- Closes the left side of a tilting camera box and carries its servo; 15,000 a year.
- Datum: tilt axis along x, y aft, z up, in mm. Left is -x, as seen from the front.
- Box: rim at x = -25.25, from y = -33.5 to 13.5 and z = -24.5 to 14.5, wall 1.6. Tapping screws of 2.2 x 6.5 come through its top and bottom at (-21, -10).
- A fixed cheek's face is at x = -29.75.
- Servo: output on the axis, pointing left. Case 22.8 x 12.2, its face at x = -25.25. Round covers, 11.6 at z = 0 and 5.6 at z = -6.6, stand 4 further out. Ears' outer faces at x = -20.95, holes at z = 8.6 and -19.2 for 2.2 x 6.5 tapping screws.
- Camera: left side at x = -9.5, M2 thread at (y, z) = (-15, -12).
- Servo torque up to 0.18 N m. Sun and dust.

The servo's covers stand 4 mm proud of its case, and the cheek leaves only 4.5 mm. A 4 mm lid with a keyhole opening, 0.2 mm clear all round, ends flush with them.

A solid 4 mm plate would sink and warp in moulding, so the lid is a shallow tray with a 2 mm floor. Its front edge rakes back 17 mm and leaves a 1.5 mm flange.

Two pads, 4.3 mm high, meet the servo's ears. Their 27.8 mm spacing turns the 0.18 N m stall torque into about 6.5 N at each screw. A hollow post reaches the camera's side and lets a driver in from outside.

A lip 3 mm high enters the box with 0.2 mm of play and locates the lid. Behind it, two lugs take the screws through the box's walls; they are cored from outside to keep the plastic even. I use ASA for sunlight. Slides form the two lug pilots, which lie across the mould's opening direction.

CAD program (CadQuery, mm):

```python
"""Box lid. The left side of the camera box, a shallow tray; it carries the servo and a post for the camera."""

import math
import cadquery as cq

TAPPING_PILOT, TAPPING_HOLE, TAPPING_L, TAPPING_BOSS = 1.8, 2.5, 6.5, 4.8  # ST2.2
DRAFT, SEAT_DRAFT = 1, 0.6  # the smaller on the pilots of the servo's screws
MOULD_PLAY, LEAD_IN, INSIDE_R, FLOOR_R = 0.2, 0.6, 0.8, 0.7  # a side; on what enters first; between walls; round a pocket's floor
BOX_HALF, BOX_FRONT, BOX_BACK, BOX_LOW, BOX_HIGH = 29.25, -33.5, 13.5, -24.5, 14.5  # at the lid; the draft narrows it to the right
BOX_WALL = 1.6
BOX_R = 1.5
BOX_MID = ((BOX_FRONT + BOX_BACK) / 2, (BOX_LOW + BOX_HIGH) / 2)
LID_T, LID_FLANGE, LID_RAKE = 4, 1.5, 17  # its front edge rakes back, and leaves the flange
LID_WALL, LIP_T, LIP_H, LUG_CORE = 2, 1.2, 3, (2.2, 5.5)  # the last: diameter and depth of the hole that cores out a lug
LID_SCREW, SPOT_FACE = (-21, -10), 0.4
CAMERA_W = 19
CAMERA_AXIS = (-15, -12)
POST_D = 7.6
POST_BORE = 4.6
POST_FLOOR = 2
SERVO_L = 22.8
SERVO_UP = 6.8
SERVO_AXIS = 6.1
SERVO_EAR_T = 2.5
SERVO_HOLES = 27.8
SERVO_BOSS_D = 11.6
SERVO_GEAR_D = 5.6
SERVO_GEAR_X = -6.6
SERVO_MID = SERVO_AXIS - SERVO_L / 2
LEFT, RIGHT = cq.Vector(-1, 0, 0), cq.Vector(1, 0, 0)


def lean(depth, angle=DRAFT):
    return depth * math.tan(math.radians(angle))


BOX_SIDE = LID_T - BOX_HALF  # the open side of the box, where the lid seats
BOX_SIZE = (BOX_BACK - BOX_FRONT, BOX_HIGH - BOX_LOW)
LIP_INSET = BOX_WALL + MOULD_PLAY
RAKE_ANGLE = math.degrees(math.atan2(LID_RAKE, BOX_SIZE[1]))
PILOT_DEPTH = SERVO_UP - SERVO_EAR_T + LID_T - LID_WALL  # of the servo's screws, down to the lid's floor
LID_LUGS = [(LID_SCREW[1], BOX_MID[1] + side * (BOX_SIZE[1] / 2 - LIP_INSET - TAPPING_BOSS / 2)) for side in (1, -1)]
LID_SCREWS = [(BOX_HIGH - SPOT_FACE, -1), (BOX_LOW + SPOT_FACE, 1)]  # height and direction

within, ears = LIP_INSET + LIP_T, [SERVO_MID + side * SERVO_HOLES / 2 for side in (1, -1)]
pad_h, lug_h, root = SERVO_UP - SERVO_EAR_T, LID_SCREW[0] + TAPPING_BOSS / 2 - BOX_SIDE, BOX_HALF - LID_T
post_l = root - CAMERA_W / 2
post_root_r = POST_D / 2 + lean(post_l)


def side_plane(x=BOX_SIDE):
    return cq.Workplane("YZ", origin=(x, 0, 0))


def drafted(profile, depth):
    """The profile drawn out from the open side, with sides that lean in."""
    return side_plane().placeSketch(profile).extrude(depth, taper=DRAFT)


def box_outline(inset, radius):
    return (
        cq.Sketch()
        .push([BOX_MID])
        .rect(BOX_SIZE[0] - 2 * inset, BOX_SIZE[1] - 2 * inset)
        .reset()
        .vertices()
        .fillet(radius)
        .reset()
    )


def ear_pads(grow=0.0):
    """For the servo's ears."""
    pads = cq.Sketch()
    for z, wall in zip(ears, (BOX_HIGH - within + LIP_T, BOX_LOW + within - LIP_T)):
        inner = z + math.copysign(SERVO_HOLES / 2 - SERVO_L / 2 - MOULD_PLAY, SERVO_MID - z)
        pads = pads.push([(0, (inner + wall) / 2)]).rect(TAPPING_BOSS + 2 * grow, abs(wall - inner) + 2 * grow).reset()
    return pads.vertices().fillet(INSIDE_R + grow).reset()


def screw_lugs(grow=0.0):
    """For the lid screws."""
    size = TAPPING_BOSS + 2 * grow
    return cq.Sketch().push(LID_LUGS).rect(size, size).reset().vertices().fillet(INSIDE_R + grow).reset()


def well_plan(inset=0.0):
    """The well behind the raked edge, its walls moved in by inset; a web ties the post to it."""
    back, low, high = BOX_BACK - within - inset, BOX_LOW + within + inset, BOX_HIGH - within - inset
    angle = math.radians(RAKE_ANGLE)

    def front(z):
        return BOX_FRONT + (LID_WALL + inset) / math.cos(angle) + (BOX_HIGH - z) * math.tan(angle)

    web_mid = (CAMERA_AXIS[0] - POST_D / 2 * math.cos(angle), CAMERA_AXIS[1] - POST_D / 2 * math.sin(angle))
    plan = (
        cq.Sketch()
        .polygon([(front(low), low), (back, low), (back, high), (front(high), high), (front(low), low)])
        .vertices()
        .fillet(2 * INSIDE_R - inset)
        .reset()
        .face(ear_pads(inset), mode="s")
        .face(screw_lugs(inset), mode="s")
        .push([web_mid])
        .slot(POST_D, 2 * (post_root_r + inset), RAKE_ANGLE, mode="s")
        .reset()
    )
    # the corners where pads, lugs and web meet the walls
    first, last = LID_SCREW[1] - TAPPING_BOSS / 2 - INSIDE_R, TAPPING_BOSS / 2 + INSIDE_R
    corners = [((first, z - 0.1, -1), (last, z + 0.1, 1)) for z in (low, high)]
    corners.append(
        (
            (CAMERA_AXIS[0] - POST_D, CAMERA_AXIS[1] - POST_D, -1),
            (CAMERA_AXIS[0] - POST_D / 4, CAMERA_AXIS[1] + POST_D, 1),
        )
    )
    for p0, p1 in corners:
        plan = plan.vertices(cq.selectors.BoxSelector(p0, p1)).fillet(INSIDE_R - inset).reset()
    return plan


plate = drafted(box_outline(0, BOX_R), -LID_T)
lip = drafted(box_outline(LIP_INSET, INSIDE_R), LIP_H).faces(">X").edges().chamfer(LEAD_IN)
mouth = drafted(box_outline(within, 2 * INSIDE_R), LIP_H)

# all that lies ahead of the lid's raked edge
rake = (
    cq.Workplane("YZ", origin=(-BOX_HALF, BOX_FRONT, BOX_HIGH))
    .transformed(rotate=(0, 0, RAKE_ANGLE))
    .center(-LID_RAKE, 0)
    .rect(2 * LID_RAKE, 3 * BOX_SIZE[1])
    .extrude(LID_T - LID_FLANGE, taper=DRAFT)
)

well_depth = LID_T - LID_WALL
well = (
    side_plane()
    .placeSketch(well_plan(), well_plan(lean(well_depth)).moved(cq.Location(cq.Vector(0, 0, -well_depth))))
    .loft(ruled=True)
    .faces("<X")
    .edges()
    .fillet(FLOOR_R)
)

# a post from the camera's side out to the lid
post = cq.Solid.makeCone(POST_D / 2, post_root_r, post_l, cq.Vector(-CAMERA_W / 2, *CAMERA_AXIS), LEFT)

lid = (
    plate.union(lip)
    .cut(rake)
    .cut(mouth)
    .cut(well)
    .union(drafted(ear_pads(), pad_h))
    .union(drafted(screw_lugs(), lug_h))
    .union(cq.Workplane(obj=post))
)

# the way for a camera screw and its driver
bore_depth = BOX_HALF - CAMERA_W / 2 - POST_FLOOR
bore_floor = cq.Vector(bore_depth - BOX_HALF, *CAMERA_AXIS)
lid = lid.cut(cq.Workplane(obj=cq.Solid.makeCone(POST_BORE / 2, POST_BORE / 2 + lean(bore_depth), bore_depth, bore_floor, LEFT)))
lid = lid.cut(cq.Workplane(obj=cq.Solid.makeCylinder(TAPPING_HOLE / 2, POST_FLOOR, bore_floor, RIGHT)))

for z in ears:
    pilot = cq.Solid.makeCone(
        TAPPING_PILOT / 2,
        TAPPING_PILOT / 2 - lean(PILOT_DEPTH, SEAT_DRAFT),
        PILOT_DEPTH,
        cq.Vector(BOX_SIDE + pad_h, 0, z),
        LEFT,
    )
    lid = lid.cut(cq.Workplane(obj=pilot))

# keyhole for the servo's gear covers
lid = lid.cut(side_plane().circle(SERVO_BOSS_D / 2 + MOULD_PLAY).extrude(-LID_T))
lid = lid.cut(side_plane().center(0, SERVO_GEAR_X).circle(SERVO_GEAR_D / 2 + MOULD_PLAY).extrude(-LID_T))

for z, way in LID_SCREWS:
    hole = cq.Solid.makeCylinder(TAPPING_PILOT / 2, TAPPING_L + 1, cq.Vector(*LID_SCREW, z), cq.Vector(0, 0, way))
    lid = lid.cut(cq.Workplane(obj=hole))

for y, z in LID_LUGS:
    core = cq.Solid.makeCone(
        LUG_CORE[0] / 2, LUG_CORE[0] / 2 - lean(LUG_CORE[1]), LUG_CORE[1], cq.Vector(-BOX_HALF, y, z), RIGHT
    )
    lid = lid.cut(cq.Workplane(obj=core))

result = lid
```
